A busbar joint that was never tightened looks just like a good one. We want a marker on each joint nut that stays put until the nut has had its torque, and then comes free.

The nut has two hexagons, 18 mm across flats, one behind the other. Between them is a round neck, 14.6 mm in diameter and 1.6 mm long. The fitter's socket, 25 mm outside, turns the front hexagon, which shears off at the neck at about 75 N·m.

The marker goes on by hand, from above, after the nut is finished. It must not drop off in transport, and it should be visible with the socket in place. Nothing stands within 40 mm of the neck's axis at that depth.

It sits beside live bars, so it must not feed a flame. If it is forgotten, the joint may reach 105 °C. Four per cabinet, 4,800 a year.

The nut's own front hexagon can do the holding: a disc in the neck is trapped until that hexagon shears off. The disc is 1.5 mm thick for the 1.6 mm neck, with a 14.8 mm bore that is loose on 14.6 but can't pass an 18 mm hexagon.

To get it there after the nut is made, a slot runs from the bore to the rim. It is 13.4 mm wide, so it must spread by 1.2 mm to pass the neck. It snaps on by hand and then stays on in transport.

At 32 mm across, the disc shows a 3.5 mm rim round the 25 mm socket. It is red, so a joint that still has its disc is easy to spot.

The material is flame-retardant polycarbonate: springy enough for the snap, and still solid at 105 °C. A flat shape like this needs no mould; a steel-rule die cuts it from sheet.

The part in build123d (millimetres):

```python
"""Torque disc."""

from functools import cache
from build123d import *

NECK_D = 14.6
DISC_T = 1.5


def patch(xs, ys, r=0):
    """A rectangle between two pairs of limits."""
    with BuildSketch() as sketch:
        with Locations((sum(xs) / 2, sum(ys) / 2)):
            Rectangle(abs(xs[1] - xs[0]), abs(ys[1] - ys[0]))
        if r:
            fillet(sketch.vertices(), r)
    return sketch.sketch


def circles(d, points=((0, 0),)):
    with BuildSketch() as sketch:
        with Locations(*points):
            Circle(d / 2)
    return sketch.sketch


def about(size, middle=0):
    return middle - size / 2, middle + size / 2


def along(axis, sketch, limits, mode=Mode.ADD):
    """Extrudes a sketch between two limits. Along X it lies in (Y, Z), along Y in (X, Z), along Z in (X, Y)."""
    low, high = sorted(limits)
    plane = {"X": Plane.YZ.offset(low), "Y": Plane.XZ.offset(-high), "Z": Plane.XY.offset(low)}[axis]
    extrude(plane * sketch, high - low, dir=plane.z_dir, mode=mode)


def cut(axis, sketch, limits):
    along(axis, sketch, limits, Mode.SUBTRACT)


@cache
def make_torque_disc():
    with BuildPart() as disc:
        along("Z", circles(32), (0, DISC_T))
        cut("Z", circles(NECK_D + 0.2), (0, DISC_T))
        cut("Z", patch(about(NECK_D - 1.2), (0, -20)), (0, DISC_T))
    return disc.part


result = make_torque_disc()
```
